In a greased servo gear train, this pinion turns at up to 8,000 rpm on a fixed, hardened steel pin of 1.2 mm diameter. At its lower end it carries a brass wheel 0.6 mm thick, which brings in about 5 mN·m at stall; the wheel's splined bore suits eight module 0.3 teeth cut down to 2.7 mm, and its underside has a recess 3.2 mm wide and 0.2 mm deep. It drives a 32-tooth wheel of module 0.3, 20° and profile shift -0.53 at 6.0 mm centres, lying 0.85 to 1.45 mm above the first wheel's underside. A thrust face lies 0.05 mm below that underside and the next gear 1.7 mm above it. Plan for 40,000 a year.

This pinion is gear and plain bearing at once, so I make it in phosphor bronze, which runs well on a hardened pin. The bore is 1.23 mm, for 0.03 mm of play.

The centres give 8 teeth. A shift of +0.53 avoids heavy undercut and brings the root circle to 1.97 mm, which leaves 0.37 mm of wall round the bore.

The brass wheel can't be cut in one piece with it, because the hob would run into the wheel. So the teeth are hobbed over the whole length and the lowest 0.64 mm turned down to 2.7 mm stubs. The wheel is pushed up against the full teeth, and the stub ends, which then stand 0.04 mm proud of it, are staked outwards to 3.2 mm to fill its recess. The same eight teeth then carry the torque in and out.

Once staked, it is 1.65 mm long, which covers the driven wheel's face and stays 0.05 mm under the next gear.

CAD program (FreeCAD, mm):

```python
"""First pinion, as staked in its wheel; before that its stubs are plain and 0.04 mm longer."""

import math

import FreeCAD as App
import Part
from FreeCAD import Vector

SEAM_Z = 15.1
WELL_DEPTH = 0.3
WELL_Z = SEAM_Z - WELL_DEPTH
MODULE = 0.3
PINION = (MODULE, 8, 0.53, 3.24)
PRESSURE_ANGLE, BACKLASH = 20, 0.015
FIRST_B = 0.6
SECOND_B = 0.6
STUB_D = 2.7
STAKE_D = 3.2
STAKE_DEPTH = 0.2
BORE_PLAY = 0.03
BREAK = 0.1
END_PLAY = 0.05
DECK_GAP = 0.2
WHEEL_GAP = 0.25
FIRST_Z = WELL_Z + DECK_GAP
SECOND_Z = FIRST_Z + FIRST_B + WHEEL_GAP
THIRD_Z = SECOND_Z + SECOND_B + WHEEL_GAP
FIRST_L = THIRD_Z - END_PLAY - FIRST_Z
PIN_D = 1.2


def polar(radius, angle):
    return Vector(radius * math.cos(angle), radius * math.sin(angle), 0)


def tip_d(gear):
    return gear[3]


def root_d(gear):
    module, teeth, shift, _ = gear
    return module * (teeth - 2.5 + 2 * shift)


def half_tooth(gear, radius, pressure_angle=PRESSURE_ANGLE, backlash=BACKLASH):
    """Half the angle that an involute tooth takes up at that radius, in radians."""
    module, teeth, shift, _ = gear
    alpha = math.radians(pressure_angle)
    roll = math.acos(min(module * teeth / 2 * math.cos(alpha) / radius, 1))
    thickness = module * (math.pi / 2 + 2 * shift * math.tan(alpha)) - backlash
    return thickness / (module * teeth) + math.tan(alpha) - alpha - math.tan(roll) + roll


def spline(points):
    curve = Part.BSplineCurve()
    curve.interpolate(points)
    return curve.toShape()


def toothed(gear, outside_d, pressure_angle=PRESSURE_ANGLE, backlash=BACKLASH):
    """The section of a spur gear or spline, with a tooth on +x."""
    module, teeth, *_ = gear
    root, tip = root_d(gear) / 2, outside_d / 2
    foot = max(root, module * teeth / 2 * math.cos(math.radians(pressure_angle)))
    radii = [foot + (tip - foot) * k for k in (0, 0.15, 0.4, 0.7, 1)]
    if foot > root:
        radii[0] = root
    flank = [(r, half_tooth(gear, r, pressure_angle, backlash)) for r in radii]
    pitch = 2 * math.pi / teeth
    edges = []
    for middle in (k * pitch for k in range(teeth)):
        rise = [polar(r, middle - half) for r, half in flank]
        fall = [polar(r, middle + half) for r, half in reversed(flank)]
        edges += [
            spline(rise),
            Part.Arc(rise[-1], polar(tip, middle), fall[0]).toShape(),
            spline(fall),
            Part.Arc(fall[-1], polar(root, middle + pitch / 2), polar(root, middle + pitch - flank[0][1])).toShape(),
        ]
    return Part.Face(Part.Wire(edges))


STUB_STAKED = [(STAKE_D, 0), (STAKE_D, STAKE_DEPTH), (STUB_D, STAKE_DEPTH)]
gear = PINION
length = FIRST_L
bore_d = PIN_D + BORE_PLAY
stub_l = FIRST_B
stub_end = STUB_STAKED

foot, stub_d = stub_end[0][1], stub_end[-1][0]
section = toothed(gear, tip_d(gear))
section.translate(Vector(0, 0, foot))
part = section.extrude(Vector(0, 0, length - foot))

profile = [(tip_d(gear), foot), (tip_d(gear), stub_l), (stub_d / 2, stub_l)]
profile += [(d / 2, z) for d, z in reversed(stub_end)]
points = [Vector(x, 0, z) for x, z in profile]
around_stub = Part.Face(Part.makePolygon(points + points[:1])).revolve(Vector(0, 0, 0), Vector(0, 0, 1), 360)
# The seam of the revolved ring lies in a gap between two teeth
around_stub.rotate(Vector(0, 0, 0), Vector(0, 0, 1), 180 / gear[1])
part = part.cut(around_stub)

part = part.cut(Part.makeCylinder(bore_d / 2, 2 * length, Vector(0, 0, -length / 2)))
bore_rims = [e for e in part.Edges if isinstance(e.Curve, Part.Circle) and len(e.Vertexes) == 1]
part = part.makeChamfer(BREAK, bore_rims)

result = part
Part.show(result)
```
